Passengers face this half of a robot's body skin, which must come off without disturbing the screen. Heights are from the floor, x forward from the robot's centre. Its lower edge is just above a waist band that ends at 337 mm, and it meets the rear shell at x = -45, where the body is 506 mm wide at most. Tabs from the rear shell reach under it, with M3 threads at x = -36, heights 350, 563, 801 and 1,102 on both sides. The screen's oval glass, 438 × 919 mm and 3 mm thick, is fixed to the robot's frame, reclined 12 degrees, with its surface through x = 132 at height 863. A soft foam strip, 1.4 mm thick when free, runs round its edge. A light strip 12 mm high follows the chin at height 362, forward of x = 93; it is bonded into this shell, and its lead comes from the robot's base. A cap covers the crown back from x = 17. The robot maker needs 100 a year.

The skin carries only itself and the light strip, so a 3 mm wall of ABS is enough. I vacuum form it in one piece, then rout, drill and paint it; at 100 a year a mould this large would not pay. The draw is about 270 mm deep at the chin and roughly doubles the sheet's area, so I start from 6 mm sheet to end with 3 mm. The sides have 1.3 degrees of draft, so the shell leaves its tool forward, the same way it comes off the robot.

The front is cut to a flat in the plane of the glass, and the two finish flush. The oval opening is 1 mm larger than the glass all round. That squeezes the foam from 1.4 to 1 mm, which closes the gap without loading the glass. The opening is cut straight back, the way the shell comes off, so at the head and foot of the reclined glass the gap runs from 0.7 to 1.3 mm through its thickness; the foam still fills it.

Eight countersunk M3 holes lie 9 mm in front of the seam, over the tabs. Undoing those screws and unplugging the light strip frees the shell, while the screen stays on its frame. A 12.2 mm slit for the light strip runs round the chin and stops at x = 93, so the lip below it stays joined to the shell at both ends.

The model, in FreeCAD:

```python
"""Front shell."""

import math
import FreeCAD as App
import Part
from FreeCAD import Vector

clearance = {3: 3.4, 4: 4.5, 5: 5.5, 6: 6.6, 10: 10.5}  # holes for screws
wall = 3  # all formed covers
glue = 0.2
seam_x, seam_gap = -45, 0.6
body_bottom, shoulder, body_top = 338, 1100, 1330
body_rows = [  # z, half width, front, fullness of the front, before dome and face are taken off
    (300, 250, 230, 3.4), (338, 251, 229, 3.4), (420, 253, 227, 3.4), (500, 252, 239, 3.4),
    (620, 248, 285, 3.2), (800, 242, 324, 2.9), (1000, 234, 390, 2.4), (1150, 225, 442, 2.1),
    (1330, 218, 524, 2.3)]
dome_fullness, shell_draft = 2.3, 1.3
front_crease_inside = 2.3
seam_screw_x, seam_screw_z = -36, (350, 563, 801, 1102)
cap_x, cap_half, cap_nose, cap_end, cap_rise = -53, 70, 57, (226, 1118), 40  # the cap's tip (y, z); its edge faces up by cap_rise
strip_z = 362
strip_h = 12
strip_end = 93
recline = 12
lean_c, lean_s = math.cos(math.radians(recline)), math.sin(math.radians(recline))
face = App.Placement(Vector(132, 0, 863), App.Rotation(Vector(0, 1, 0), Vector(-lean_s, 0, lean_c), Vector(lean_c, 0, lean_s)))
oval = [(0, -451), (67, -446), (127, -417), (171, -367), (200, -302), (212, -225), (218, -110), (219, 0),
        (218, 110), (213, 225), (204, 312), (176, 382), (128, 433), (68, 461), (0, 468)]
glass_t = 3
glass_gap = 1


def between(rows, z):
    """The row at height z, on curves through the rows that never overshoot them."""
    k = max(0, min(len(rows) - 2, sum(r[0] <= z for r in rows) - 1))
    rate = lambda j, i: (rows[j + 1][i] - rows[j][i]) / (rows[j + 1][0] - rows[j][0])

    def slope(j, i):
        p, q = rate(max(j - 1, 0), i), rate(min(j, len(rows) - 2), i)
        return 2 * p * q / (p + q) if p * q > 0 else 0

    h = rows[k + 1][0] - rows[k][0]
    t = (z - rows[k][0]) / h
    return [(1 + 2 * t) * (1 - t) ** 2 * rows[k][i] + t * (1 - t) ** 2 * h * slope(k, i) + t * t * (3 - 2 * t) * rows[k + 1][i] + t * t * (t - 1) * h * slope(k + 1, i)
            for i in range(1, len(rows[0]))]


def squircle(angle, n):
    """A point on a unit superellipse: n = 2 is a circle, 4 nearly a square."""
    c, s = math.cos(math.radians(angle)), math.sin(math.radians(angle))
    r = (abs(c) ** n + abs(s) ** n) ** (-1 / n)
    return r * c, r * s


def skin_point(level, angle):
    """A point of the front shell. Level is z up to the shoulder, then goes on by 3 for each degree of the dome."""
    narrowing, rise = squircle(max(level - shoulder, 0) / 3, dome_fullness)
    rise *= body_top - shoulder
    half, front, fullness = between(body_rows, min(level, shoulder) + rise)
    c, s = squircle(angle, fullness)
    x = c * narrowing * (front - seam_x)
    lean = 1 - math.tan(math.radians(shell_draft)) * x / 240
    return Vector(seam_x + x, s * narrowing * half * lean, min(level, shoulder) + rise * lean)


def skin_spot(level, angle, depth=0):
    """The point that lies depth under the skin, and the skin's normal there."""
    across = skin_point(level, angle + 1) - skin_point(level, angle - 1)
    up = skin_point(level + 3, angle) - skin_point(level - 3, angle)
    normal = across.cross(up)
    normal.normalize()
    return skin_point(level, angle) - normal * depth, normal


def skin(depth=0, lowest=308):
    """The front half of the body as one lofted solid, depth under its outside; it runs a little past the seam."""
    angles = range(-105, 106, 7)
    fine, count = range(lowest, 1365), 60
    run, total = [], 0
    for z in fine:
        total += sum((skin_point(z + 1, a) - skin_point(z, a)).Length for a in angles[::5])
        run.append(total)
    levels = [next(z for z, r in zip(fine, run) if r >= run[-2] * k / count) for k in range(count + 1)]  # even steps, or the loft would ripple
    sections = []
    for level in levels:
        level_off = depth * max(shoulder - level, 0) / (shoulder - levels[0])  # keeps the room's lowest section level
        points = [skin_spot(level + level_off * skin_spot(level, a)[1].z, a, depth)[0] for a in angles]
        if level in (levels[0], levels[-1]):
            a, b, c = points[0], points[len(points) // 3], points[2 * len(points) // 3]
            normal = (b - a).cross(c - a)
            normal.normalize()
            points = [p - normal * (p - a).dot(normal) for p in points]
        curve = Part.BSplineCurve()
        curve.interpolate(Points=points, Parameters=[float(k) for k in range(len(points))])
        sections.append(Part.Wire([curve.toShape(), Part.LineSegment(points[-1], points[0]).toShape()]))
    return Part.makeLoft(sections, True, False, False, 8)


def oval_face(grow):
    """The outline of the glass, grown all round."""
    points = [Vector(x, y, 0) for x, y in oval + [(-x, y) for x, y in oval[-2:0:-1]]]
    curve = Part.BSplineCurve()
    curve.interpolate(Points=points, PeriodicFlag=True)
    edge = curve.toShape()
    grown = []
    for k in range(48):
        u = edge.getParameterByLength(edge.Length * k / 48)
        grown.append(edge.valueAt(u) + edge.tangentAt(u).cross(Vector(0, 0, grow)))
    curve = Part.BSplineCurve()
    curve.interpolate(Points=grown, PeriodicFlag=True)
    return Part.Face(Part.Wire([curve.toShape()]))


def saddle(grow):
    """The room of the top cap: a round-ended band across the crown."""
    half, top = cap_half + grow, cap_nose + 320
    nose = Part.ArcOfEllipse(Part.Ellipse(Vector(0, cap_nose, 0), half, cap_nose + grow), math.pi, 2 * math.pi).toShape()
    sides = Part.makePolygon([Vector(half, cap_nose, 0), Vector(half, top, 0), Vector(-half, top, 0), Vector(-half, cap_nose, 0)])
    profile = Part.Face(Part.Wire([nose] + sides.Edges))
    band = profile.translated(Vector(0, 0, -150)).extrude(Vector(0, 0, 300))
    c, s = math.cos(math.radians(cap_rise)), math.sin(math.radians(cap_rise))
    crown = App.Placement(Vector(cap_x, *cap_end), App.Rotation(Vector(-1, 0, 0), Vector(0, -s, c), Vector(0, c, s)))
    band = band.transformed(crown.toMatrix()).common(Part.makeBox(600, 600, 800, Vector(-300, 0, 900)))
    return band.fuse(band.mirror(Vector(0, 0, 0), Vector(0, 1, 0))).removeSplitter()


def shell_form(depth=0):
    """The solid that the front shell is formed to, before it is trimmed."""
    ahead = Part.makeBox(1000, 1000, 2000, Vector(seam_x + seam_gap / 2 - depth / 4, -500, 0))
    behind = Part.makeBox(2000, 2000, 1000, Vector(-1000, -1000, -1000 - depth)).transformed(face.toMatrix())
    form = skin(depth).common(ahead).common(behind).Solids[0]
    if depth:
        flats = [f for f in form.Faces if abs(face.inverse().multVec(f.CenterOfMass).z + depth) < 0.01]
        form = form.makeFillet(front_crease_inside, [e for f in flats for e in f.Edges])
    return form


def seam_screws():
    """A place on the skin at each side screw, z outward."""
    places = []
    for z in seam_screw_z:
        for side in (-1, 1):
            reach = between(body_rows, z)[1] - seam_x
            spot, normal = skin_spot(z, side * math.degrees(math.acos((seam_screw_x - seam_x) / reach)))
            places.append(App.Placement(spot, App.Rotation(Vector(0, 0, 1), normal)))
    return places


def sunk_head(m):
    """The countersink's diameter for ISO 10642."""
    return round(2.24 * m + 0.2, 1)


def sunk_hole(m, depth, rim=0):
    """The room of a countersunk screw; in a curved face it has an upright rim."""
    head, bore = sunk_head(m) / 2, clearance[m] / 2
    shank = Part.makeCylinder(bore, depth + bore - head, Vector(0, 0, -depth))
    sink = Part.makeCone(bore, head - rim, head - rim - bore, Vector(0, 0, bore - head))
    mouth = Part.makeCylinder(head - rim, 25 + rim, Vector(0, 0, -rim))
    return shank.multiFuse([sink, mouth]).removeSplitter()


glass_mouth = App.Placement(face.multVec(Vector(0, 0, -glass_t / 2)) + Vector(3.5, 0, 0), face.Rotation)

shell = shell_form().cut(Part.makeBox(1000, 1000, 100, Vector(-500, -500, body_bottom - 100)))
shell = shell.cut(shell_form(wall))
screw = sunk_hole(3, 20, 0.05)
for place in seam_screws():
    shell = shell.cut(screw.transformed(place.toMatrix()))
glass = oval_face(glass_gap).transformed(glass_mouth.toMatrix())
shell = shell.cut(glass.extrude(Vector(-(wall + 3), 0, 0)))
shell = shell.cut(saddle(seam_gap / 2))
shell = shell.cut(Part.makeBox(200, 600, strip_h + glue, Vector(strip_end, -300, strip_z - (strip_h + glue) / 2)))

result = shell
Part.show(result)
```
